Two fixed wheels carry the front of a 120 kg hospital cart. They run on one stationary shaft through the cart's frame; design that shaft.

All positions are measured from the cart's middle, to both sides.
- Frame plates: outer faces at 137 mm, with reamed 20 mm seats in line
- Wheel hubs: plain bore 20.05 mm, from 183 to 217 mm
- Spacers: a loose tube on the shaft between each frame plate and hub, bore 21 mm, 44.8 mm long, which leaves 1.2 mm of play; they keep the wheels from sliding inward, and so the shaft from sliding out
- Tyre's middle: 204 mm
- Load: half the cart's weight on one wheel, 600 N, and three times that in a shock
- A cover closes each hub; nothing may reach beyond 226 mm
- Wheels must come off outward with hand tools
- Walking pace, indoors, occasional damp floors
- Quantity: 150 a year

Bending decides the material. In a shock 1,800 N acts 67 mm outside the frame plate, which gives 121 Nm. A 20 mm bar has a section modulus of 785 mm³, so the stress is 154 MPa. Bright C45 yields at roughly 400 MPa, which leaves a factor of about 2.6.

Bright bar to h9 already fits the reamed seats and the hubs, so its long surface needs no machining. The lathe only faces the ends, chamfers them 0.8 mm and cuts one groove near each end. The shaft is then blackened and oiled against damp, as the black layer alone hardly stops rust.

The grooves take standard 20 mm circlips: 19 mm across, 1.3 mm wide, starting 217.1 mm from the middle, just outside the hub. They lie beyond the wheel, where there is no bending. Pliers free a wheel. The bar ends at 221 mm, 442 mm long in all, and stays 5 mm inside the cover's limit.

The model, in OpenSCAD:

```openscad
// Axle. Bright bar, 20 h9.

$fn = 96;

AXLE_D = 20;
WHEEL_Y = 182;
HUB_OUT = 35;
CLIP_GROOVE_D = 19;  // DIN 471 for a shaft of 20
CLIP_GROOVE_W = 1.3;
AXLE_CHAMFER = 0.8;

AXLE_GROOVE = WHEEL_Y + HUB_OUT + 0.1;
AXLE_END = AXLE_GROOVE + CLIP_GROOVE_W + 2.6;
AXLE_HALF = [
    [AXLE_D, AXLE_GROOVE],
    [CLIP_GROOVE_D, AXLE_GROOVE],
    [CLIP_GROOVE_D, AXLE_GROOVE + CLIP_GROOVE_W],
    [AXLE_D, AXLE_GROOVE + CLIP_GROOVE_W],
    [AXLE_D, AXLE_END - AXLE_CHAMFER],
    [AXLE_D - 2 * AXLE_CHAMFER, AXLE_END],
    [0, AXLE_END]
];
AXLE_PROFILE = concat(
    [for (k = [len(AXLE_HALF) - 1 : -1 : 0]) [AXLE_HALF[k][0], -AXLE_HALF[k][1]]],
    AXLE_HALF
);

// Revolves a profile of (diameter, z) points about z.
module turned(profile) {
    rotate_extrude()
        polygon([for (p = profile) [p[0] / 2, p[1]]]);
}

module axle() {
    turned(AXLE_PROFILE);
}

axle();
```
